This is the left wall of a hallway shoe cabinet with three tilting bins. Measure from its front edge and lower end.

- It stands 1,015 mm high between a top and a bottom, both 240 mm deep.
- Bin pivots: sockets with a 15 mm shank, 12 mm long, 32 mm back, at heights 92, 428 and 764. Each carries 160 N, 6 mm off the inner face.
- Stop pegs: 20 mm shanks, 12 mm long, 181 mm above each pivot, 110 N each.
- Both ends: 6 × 30 mm dowels at 68 and 164 mm back, 18 mm of each in this part.
- At 36 and 196 mm back: 5 × 50 mm screws up through the 15 mm bottom; above, bolts for 15 mm cams, 11.5 mm high, 34 mm below the end.
- A 3 mm back panel, centred 221 mm back, enters by 5.5 mm.
- A wall rail's 6 × 30 mm dowel, 232.5 mm back and 27.5 mm below the top end, 12 mm of it in this part.
- The outer face shows and must stay whole.
- 20,000 a year.

Everything enters from the inner face or the ends, so the thickness is set by what must stay hidden. Painted MDF, 15 mm thick, takes the 12 mm shanks in 12.5 mm bores and leaves 2.5 mm under them; the cam bores are 12 mm deep and leave 3 mm.

The pivot is the hardest load. Its bore sees 160 / (15 × 12) + 6 × 160 × 12 / (15 × 12²) = 6.2 MPa, and a shallower one would see more.

The board is cut, then grooved and bored on a router from one zero, so pivots and pegs keep their spacing. The end holes are drilled in a jig, in the middle of the thickness. The lower screws get 3.5 mm pilots, 38 mm deep; the 8 mm bolt holes run 34 mm down to meet the cam bores.

The back's groove is 3.5 mm wide and 6 mm deep, which leaves play for paint. The front edges are rounded to 1 mm.

The part in OpenSCAD (millimetres):

```openscad
// Left side. Lies with its inner face on z = 0, its front edge on x = 0.

$fn = 96;

DEPTH = 240;
HEIGHT = 1045;
BOARD = 15;
INNER_H = HEIGHT - 2 * BOARD;
EDGE_R = 1;
GROOVE_Y = 221;
GROOVE_W = 3.5;
GROOVE_DEPTH = 6;
RAIL_H = 55;
RAIL_Y = DEPTH - BOARD / 2;
FIXING_Y = [36, 196];
DOWEL_Y = [68, 164];
DOWEL_D = 6;
// blind holes in a board's face, dowel holes in its edge
FACE_DEPTH = 12.5;
EDGE_DEPTH = 18;
CAM_D = 15;
CAM_DEPTH = 12;
CAM_DROP = 34;
BOLT_HOLE = 8;
LONG_PILOT = 3.5;
LONG_PILOT_DEPTH = 38;
FLAPS = 3;
FRONT_H = 332;
GAP = 4;
LOW_GAP = 7;  // a front's lower edge dips as it swings in
PIVOT_Y = 32;
PIVOT_RISE = 85;
PIVOT_Z = [for (k = [0 : FLAPS - 1]) LOW_GAP + PIVOT_RISE + k * (FRONT_H + GAP)];
SOCKET_D = 15;
PEG_RISE = 181;
PEG_SHANK_D = 20;
SOCKET_BORES = [for (z = PIVOT_Z) [PIVOT_Y, z]];
PEG_BORES = [for (z = PIVOT_Z) [PIVOT_Y, z + PEG_RISE]];
CAM_BORES = [for (y = FIXING_Y) [y, INNER_H - CAM_DROP]];
RAIL_BORE = [RAIL_Y, INNER_H - RAIL_H / 2];
END_HOLES = [  // which end, places, size, depth
    [0, DOWEL_Y, DOWEL_D, EDGE_DEPTH],
    [0, FIXING_Y, LONG_PILOT, LONG_PILOT_DEPTH],
    [INNER_H, DOWEL_Y, DOWEL_D, EDGE_DEPTH],
    [INNER_H, FIXING_Y, BOLT_HOLE, CAM_DROP]
];
eps = 0.01;

module board() {
    translate([0, INNER_H, 0])
        rotate([90, 0, 0])
            linear_extrude(INNER_H)
                hull() {
                    for (z = [-EDGE_R, EDGE_R - BOARD])
                        translate([EDGE_R, z]) circle(EDGE_R);
                    translate([EDGE_R, -BOARD]) square([DEPTH - EDGE_R, BOARD]);
                }
}

module groove() {
    translate([GROOVE_Y - GROOVE_W / 2, -eps, -GROOVE_DEPTH])
        cube([GROOVE_W, INNER_H + 2 * eps, GROOVE_DEPTH + eps]);
}

module face_bores(places, d, depth) {
    for (p = places)
        translate([p[0], p[1], -depth])
            cylinder(d = d, h = depth + eps);
}

module end_bores(end, places, d, depth) {
    for (x = places)
        translate([x, end, -BOARD / 2])
            rotate([end > 0 ? 90 : -90, 0, 0])
                translate([0, 0, -eps])
                    cylinder(d = d, h = depth + eps);
}

difference() {
    board();
    groove();
    face_bores(SOCKET_BORES, SOCKET_D, FACE_DEPTH);
    face_bores(PEG_BORES, PEG_SHANK_D, FACE_DEPTH);
    face_bores(CAM_BORES, CAM_D, CAM_DEPTH);
    face_bores([RAIL_BORE], DOWEL_D, FACE_DEPTH);
    for (h = END_HOLES)
        end_bores(h[0], h[1], h[2], h[3]);
}
```
